Four nested coil springs push on this disc, which passes their force to a rod through its middle. The springs measure 306, 238, 182 and 134 mm outside, of 26, 21, 17 and 12 mm wire, and may stray by 1% in diameter; together they press with up to 38 kN, centred on a radius of 112 mm. The rod has a 27 mm shank with a 48 mm shoulder on the spring side and a nut 41 mm across flats behind, with 40 mm between them; a plastic guide for the inner spring, with three M6 threads on a 70 mm circle, sits on the disc's front, and the disc enters its housing through a 312 mm bore. The yearly need is 2,000.

Every spring has to stay centred, or it rubs on its neighbour. I give each one its own step, 6 mm higher than the last, with a slightly tapered spigot inside the coil. At their roots the spigots leave 1.25 to 2.25 mm a side, more than the 1% of scatter takes.

The steps also put the metal where it is needed. The disc is 10 mm thick at the rim and 40 mm at the hub. Taken as radial strips, bending at the nut's edge is 38,000 × 91.5 / (2π × 20.5) × 6 / 40² = 101 MPa, which ductile iron carries.

All faces are round, so the piece is turned from continuous-cast bar, with no pattern to pay for. At 292 mm across it enters the housing with 10 mm to spare all round. Three 6.6 mm holes let the guide's screws in from behind.

The part in FreeCAD (millimetres):

```python
"""Piston. z runs along the rod toward the spring side; z = 0 is the centre of the eye at that end of the rod, beyond the springs."""

import math
import FreeCAD as App
import Part
from FreeCAD import Vector

CLEAR = {3: 3.4, 4: 4.5, 5: 5.5, 6: 6.6, 8: 9, 10: 11, 12: 13.5, 14: 15.5, 16: 17.5, 24: 30}


def circle(radius, count, first=0):
    angles = [math.radians(first + 360 * k / count) for k in range(count)]
    return [(radius * math.cos(a), radius * math.sin(a)) for a in angles]


PISTON_FACE = -588  # the outer spring's seat
SPRINGS = [(26, 306), (21, 238), (17, 182), (12, 134)]  # wire, outer
SPRING_STEP = 6  # each spring has its own seat, which centres it: a recess in the housing and a spigot on the piston
SPRING_ROOM = [math.ceil(outer / 100) / 2 for wire, outer in SPRINGS]  # a side, for the 1% that a hot-coiled diameter strays; a cast recess has 1 more
SPRING_GUIDE_SCREWS = circle(35, 3)


def turned(profile):
    """A profile of (radius, level) revolved about the z axis."""
    points = [Vector(r, 0, z) for r, z in profile]
    face = Part.Face(Part.makePolygon(points + points[:1]))
    return face.revolve(Vector(0, 0, 0), Vector(0, 0, 1), 360)


def drilled(level, spots, d, depth):
    return [Part.makeCylinder(d / 2, depth, Vector(x, y, level), Vector(0, 0, -1)) for x, y in spots]


PISTON_T = 16
PISTON_HUB = PISTON_FACE + len(SPRINGS) * SPRING_STEP
SPIGOTS = [(outer / 2 - wire - SPRING_ROOM[k] - 0.25 - rise, PISTON_FACE + (k + rise) * SPRING_STEP) for k, (wire, outer) in enumerate(SPRINGS) for rise in (0, 1)]
PISTON = [(14, PISTON_FACE - PISTON_T), (60, PISTON_FACE - PISTON_T), (146, PISTON_FACE - 10), (146, PISTON_FACE), *SPIGOTS, (14, PISTON_HUB)]
# guide screws
PISTON_CUTS = drilled(PISTON_HUB, SPRING_GUIDE_SCREWS, CLEAR[6], PISTON_HUB - PISTON_FACE + PISTON_T + 1)

result = turned(PISTON).cut(PISTON_CUTS)
Part.show(result)
```
